Eight of these drive a deep-sea vehicle at up to 450 rpm and 3 m/s, and the crew must be able to replace one alone. They mount side by side round a plastic hub ring of 121 mm radius and 71 mm length, each with an eighth of its rim. Two M5 countersunk screws enter the ring radially, 22 mm before and behind mid-length and 12 degrees to opposite sides of the blade's centre; seen from astern, the fore one lies anticlockwise. Seen from there, the propeller turns clockwise to drive ahead. The finished hub should be 128 mm in radius, flush with the tail behind it. A fixed guard begins at 218 mm. At the motor's peak a blade takes about 85 N, centred at 170 mm radius. Sixteen are needed a year, for seawater to 6,000 m.

A twisted blade on a curved foot would need five-axis milling or a mould. At sixteen a year I print it in PA12 and paint it.

The foot is 7 mm thick and fills the step from 121 to 128 mm. It spans 44.7 degrees, so eight feet close the hub with small gaps. The screws sit in opposite corners because the blade crosses the foot diagonally between them.

At 450 rpm a pitch of 530 mm would advance 4 m/s without slip; 3 m/s leaves a quarter for slip. The chord is 70 mm throughout. The tip is cut square at 200 mm, 18 mm inside the guard.

Thickness falls from 12 mm at the root to 5 at the tip. At the foot the load makes 3.6 N m (85 × 0.042). On a section modulus of about 700 mm³ that is 5 MPa, low for nylon.

The model, in build123d:

```python
"""Blade. A square-tipped blade of even pitch on a foot that is an eighth of the hub's skin. z runs aft along the hub's axis, from its mid-length."""

import functools
import math
from collections import namedtuple
from build123d import *

HUB_R = 128
PROP_R = 200
BLADES = 8
BLADE_CHORD, BLADE_PITCH, BLADE_THICK, FOOT_T, BLADE_SCREW = 70, 530, (12, 5), 7, (22, 12)
HUB_L = 71
PITCH = {3: 0.5, 4: 0.7, 5: 0.8, 6: 1, 8: 1.25, 12: 1.75}
CLEAR = {3: 3.4, 4: 4.5, 5: 5.5, 6: 6.6, 8: 9}
SUNK = 2.24  # a countersunk head's diameter over its thread's, ISO 10642


def sin(degrees):
    return math.sin(math.radians(degrees))


def cos(degrees):
    return math.cos(math.radians(degrees))


def polar(r, degrees, z=0):
    return Vector(r * cos(degrees), r * sin(degrees), z)


def spot(at, z_dir, x_dir=None):
    return Location(Plane(at, x_dir, z_dir) if x_dir else Plane(at, z_dir=z_dir))


Bore = namedtuple("Bore", "at along d depth thread sink", defaults=(0, 0))


def countersunk(at, along, d, depth):
    return Bore(Vector(at), along, CLEAR[d], depth, 0, SUNK * d)


@functools.cache
def cutter(d, depth, thread, sink):
    core = d - PITCH[d] if 0 < thread < depth else d
    mouth = [(sink / 2, 2), (sink / 2, 0), (d / 2, (d - sink) / 2)] if sink else [(d / 2, 2)]
    step = [(d / 2, -thread), (core / 2, -thread)] if core < d else []
    with BuildPart() as tool:
        revolve(outline([(0, 2), *mouth, *step, (core / 2, -depth), (0, -depth - 0.3 * core)], Plane.XZ))
    return tool.part


def drill(bores):
    add([cutter(*b[2:]).moved(spot(b.at, -b.along)) for b in bores], mode=Mode.SUBTRACT)


def outline(points, plane=Plane.XY):
    """A closed sketch through the points; a third number rounds that corner."""
    with BuildSketch(plane) as sketch:
        with BuildLine():
            Polyline(*(p[:2] for p in points), close=True)
        make_face()
        for x, y, r in (p for p in points if len(p) == 3):
            fillet(sketch.vertices().sort_by_distance((x, y, 0))[0], r)
    return sketch.sketch


def foil(chord, thick, lead, plane, angle=0):
    """A symmetric four-digit NACA section with a blunt trailing edge; lead of its chord lies before the origin."""
    half = lambda u: 5 * thick * (0.2969 * u**0.5 - 0.126 * u - 0.3516 * u**2 + 0.2843 * u**3 - 0.1015 * u**4) + 0.5 * u
    steps = [(1 - cos(15 * k)) / 2 for k in range(13)]
    side = [(u * chord - lead, half(u)) for u in steps]
    points = [Vector(p).rotate(Axis.Z, angle) for p in [*side[:0:-1], side[0], *((x, -y) for x, y in side[1:])]]
    with BuildSketch(plane) as sketch:
        with BuildLine():
            Spline(*points)
            Line(points[-1], points[0])
        make_face()
    return sketch.sketch


FOOT_R = HUB_R - FOOT_T
BLADE_SCREWS = [countersunk(polar(HUB_R - 0.2, -k * BLADE_SCREW[1], k * BLADE_SCREW[0]), polar(-1, -k * BLADE_SCREW[1]), 5, FOOT_T + 1)
    for k in (-1, 1)]

half = 180 / BLADES - 0.15
with BuildPart() as piece:
    radii = (FOOT_R + 1, (FOOT_R + PROP_R) / 2, PROP_R + 1)
    thick = (BLADE_THICK[0], sum(BLADE_THICK) / 2, BLADE_THICK[1])
    loft([foil(BLADE_CHORD, t, BLADE_CHORD / 2, Plane.YZ.offset(r), math.degrees(math.atan(BLADE_PITCH / (2 * math.pi * r)))) for r,
            t in zip(radii, thick)])
    Cylinder(PROP_R, HUB_L, mode=Mode.INTERSECT)
    revolve(outline([(FOOT_R, 0.3 - HUB_L / 2), (HUB_R, 0.3 - HUB_L / 2), (HUB_R, HUB_L / 2 - 0.3), (FOOT_R, HUB_L / 2 - 0.3)],
            Plane.XZ.rotated((0, 0, -half))), Axis.Z, 2 * half)
    drill(BLADE_SCREWS)

result = piece.part
```
